Each motor pod on a spraying drone has an aluminium box for its speed controller, open at both ends, and this part closes an end. Take the line between the box's two screw ports as datum. The ports are 52 mm apart, with 2.4 mm bores for 2.9 mm tapping screws.

The box is 60 mm wide and reaches 16.5 mm below the line and 15.5 mm above it. Its opening is 56 mm wide, from 13 mm below to 12 mm above. At one end the controller, 36 mm wide and 19 mm high on the same centre, sticks out 12 mm. At the other end a lamp sits under the cover: its neck reaches up to 15 mm below the line, and its lens, which starts 17 mm out from the box, up to 11.5 mm below. The motor overhangs that end by 6 mm, 15.5 mm above the line. Spray and wash water hit it from all sides. Eight go on each machine, so 4,000 a year.

With 4,000 a year and two ends to close, one shape for both is worth a mould. I size it for the end where the controller sticks out, and the other end simply has spare room inside. PA6-GF30 stands up to the spray and stays stiff at the screws.

A 60 x 29 mm flange, 2 mm thick, overlaps the opening by 1.5 mm below and 2.5 mm above. From it rises a 44 x 28 mm dome, making 16 mm in all. The hollow is 40 x 24 mm and 14 mm deep, which leaves 2 mm beyond the controller's end and about 1.6 mm beside it there.

Walls are 2 mm throughout, and the sides have 2° of draft. The dome's top edge is rounded to 3 mm and the hollow's floor to 1 mm. Two 3.4 mm holes at ±26 mm leave the screw heads just clear of the dome.

At the lamp's end the dome stops 1 mm short of the lens. The lamp's neck sets the flange's height: at 30 mm its lower edge would touch the neck, with no play for tolerances, and at 29 mm it clears it by 0.5 mm.

Seated dry, the flange would let water into the box, and so would the screws, which enter within the opening. So I have the cover fitted with a bead of neutral-cure silicone all round the flange's seat and a dab under each screw head. Whoever takes the cover off must cut the bead, and lay a new one when it goes back.

The model, in CadQuery:

```python
"""Pod cover. It closes an end of the controller's box; z = 0 is its seat, which gets a bead of silicone."""

import cadquery as cq

CLEAR = {3: 3.4, 4: 4.5, 5: 5.5, 6: 6.6}  # ISO 273 clearance holes
BOX_W = 60
PORT_V = 26
END_W, END_H, END_L, END_WALL = 44, 28, 16, 2


def rounded_rect(width, height, radius):
    return cq.Sketch().rect(width, height).vertices().fillet(radius)


cover = (
    cq.Workplane("XY")
    .placeSketch(rounded_rect(BOX_W, END_H + 1, 2))  # its lower edge clears the lamp's neck by 0.5
    .extrude(END_WALL, taper=2)
    .faces(">Z")
    .workplane(origin=(0, 0, END_WALL))
    .placeSketch(rounded_rect(END_W, END_H, 5))
    .extrude(END_L - END_WALL, taper=2)
    .faces(">Z")
    .edges()
    .fillet(3)
)
pocket = (
    cq.Workplane("XY")
    .placeSketch(rounded_rect(END_W - 2 * END_WALL, END_H - 2 * END_WALL, 3))
    .extrude(END_L - END_WALL, taper=2)
    .faces(">Z")
    .edges()
    .fillet(1)
)

result = (
    cover.cut(pocket)
    .faces("<Z")
    .workplane(origin=(0, 0, 0))
    .rarray(2 * PORT_V, 1, 2, 1)
    .hole(CLEAR[3])
)
```
